- Covers three wired terminals at one end of a main switch. Some stay live at 400 V when the switch is off, so a finger pressing with 10 N must not reach them from the front.
- Datum: middle terminal's centre line, the switch's shaft, and the rail's face.
- Terminals every 15 mm. Wires of 16 mm² leave through the switch's end face, 34 mm from the shaft, between 21 and 30 mm above the rail.
- The switch's shoulder is 48 mm above the rail, from 22.5 mm to the end face. It has three screw wells, 6.5 mm wide and 2.7 mm deep, 27 mm from the shaft; the screws must stay reachable.
- Two notches in the end face at ±22.5 mm: 4 mm wide, 0.8 deep, from 30 to 32.3 mm above the rail.
- Room: 45 mm wide, to 64 mm from the shaft.
- Fitted after wiring, removable with a screwdriver.
- 2,000 a year.

This is a hood that goes on over finished wiring, so it is open toward the rail and where the wires leave. I mould it in flame-retardant polycarbonate, which is tough enough for snap fingers.

The top, 1.6 mm thick, lies on the shoulder and runs out to 49 mm from the shaft, 15 mm past the live mouths. Four walls reach down to 17.5 mm above the rail, below the mouths, and part the wires. The hood is 44.8 mm wide.

Three pegs of 6.4 mm sit in the screw wells and locate it. They are hollow, 4.1 mm, so a slim flat blade reaches the screws but a finger doesn't; a full-size cross-head driver needs the hood off.

At each side a finger, cut free of the wall, ends in a 0.6 mm barb that snaps into the notch. It bends over 16.4 mm and is 3.4 mm deep: strain 1.5 × 3.4 × 0.6 / 16.4² = 1.1%, which polycarbonate bears repeatedly.

The part in build123d (millimetres):

```python
"""Shroud. A hood over the wires. Its hollow pegs sit in the screw wells, and a finger at each side snaps into a notch in the switch's end face; a screwdriver frees it."""

import math
from build123d import *

cage_screw_l = 12
nose_h = 45
iso_pitch = 15
iso_h = 68
iso_split = 30
iso_shoulder = 48
iso_screw_y = 27
iso_screw_hole = 6.5
shroud_y = 49
shroud_z = 17.5
shroud_t = 1.6
shroud_finger = 3.4
shroud_barb = 0.6
least_draft = 0.6  # degrees, on the pegs and in their bores
CUT = Mode.SUBTRACT


def outline(points, plane):
    """A polygon; a third number rounds that corner."""
    with BuildSketch(plane) as sketch:
        Polygon(*[p[:2] for p in points], align=None)
        for p in points:
            if len(p) == 3:
                fillet(sketch.vertices().sort_by_distance((p[0], p[1], 0))[0], p[2])
    return sketch.sketch


def across(axis, at):
    """The plane square to an axis: (y, z) for X, (x, z) for Y, (x, y) for Z."""
    return {"X": Plane.YZ.offset(at), "Y": Plane.XZ.offset(-at), "Z": Plane.XY.offset(at)}[axis]


def raised(sketch, axis, start, end, mode, draft):
    """Extrudes a sketch that lies at start; with draft, in degrees, it narrows toward end."""
    along = getattr(Axis, axis).direction * math.copysign(1, end - start)
    solids = extrude(sketch, abs(end - start), dir=along, mode=Mode.PRIVATE).solids()
    if draft:
        root = Plane(across(axis, start).origin, z_dir=along)
        solids = [solid.draft([face for face in solid.faces() if abs(face.normal_at().dot(along)) < 0.5], root, draft) for solid in solids]
    add(solids, mode=mode)


def prism(points, axis, start, end, mode=Mode.ADD, draft=0):
    raised(outline(points, across(axis, start)), axis, start, end, mode, draft)


def rods(d, start, end, at=((0, 0),), axis="Z", mode=Mode.ADD, draft=0):
    with BuildSketch(across(axis, start)) as sketch:
        with Locations(*at):
            Circle(d / 2)
    raised(sketch.sketch, axis, start, end, mode, draft)


def holes(d, start, end, at=((0, 0),), axis="Z", draft=0):
    rods(d, start, end, at, axis, CUT, draft)


def pads(w, h, start, end, at=((0, 0),), axis="Z", r=0, mode=Mode.ADD, draft=0):
    with BuildSketch(across(axis, start)) as sketch:
        with Locations(*at):
            if 2 * r == min(w, h):
                SlotOverall(max(w, h), 2 * r, rotation=90 * (h > w))
            elif r:
                RectangleRounded(w, h, r)
            else:
                Rectangle(w, h)
    raised(sketch.sketch, axis, start, end, mode, draft)


iso_well_z = iso_split + cage_screw_l + 3.3
shroud_root = nose_h / 2 + 0.2


def shroud_pegs(poles):
    return [((k - (poles - 1) / 2) * iso_pitch, iso_screw_y) for k in range(poles)]


def shroud_walls(poles):
    return [(k / poles - 0.5) * (poles * iso_pitch - 0.2 - shroud_t) for k in range(poles + 1)]


shroud_barb_z = iso_split + 1.6
poles = 3

t, root, pegs, walls, face, tip = shroud_t, shroud_root, shroud_pegs(poles), shroud_walls(poles), iso_h / 2, iso_split + 0.2
with BuildPart() as part:
    pads(2 * walls[-1] + t, shroud_y - root, iso_shoulder, iso_shoulder + t, [(0, (shroud_y + root) / 2)], draft=1)
    for x in walls:
        start = face + (shroud_finger + 3) * (x in walls[::poles])
        pads(t, shroud_y - start, iso_shoulder, shroud_z, [(x, (shroud_y + start) / 2)], draft=0.5)
    pads(t, shroud_finger, iso_shoulder, tip, [(x, face + shroud_finger / 2) for x in walls[::poles]], draft=0.5)
    for x in walls[::poles]:
        prism([(face + 0.3, tip), (face - shroud_barb, shroud_barb_z), (face - shroud_barb, shroud_barb_z + 0.5), (face + 0.3, shroud_barb_z + 0.5)], "X", x - 0.6, x + 0.6)
    rods(iso_screw_hole - 0.1, iso_shoulder, iso_well_z, pegs, draft=least_draft)
    holes(4.1, iso_well_z, iso_shoulder + t, pegs, draft=least_draft)

result = part.part
```
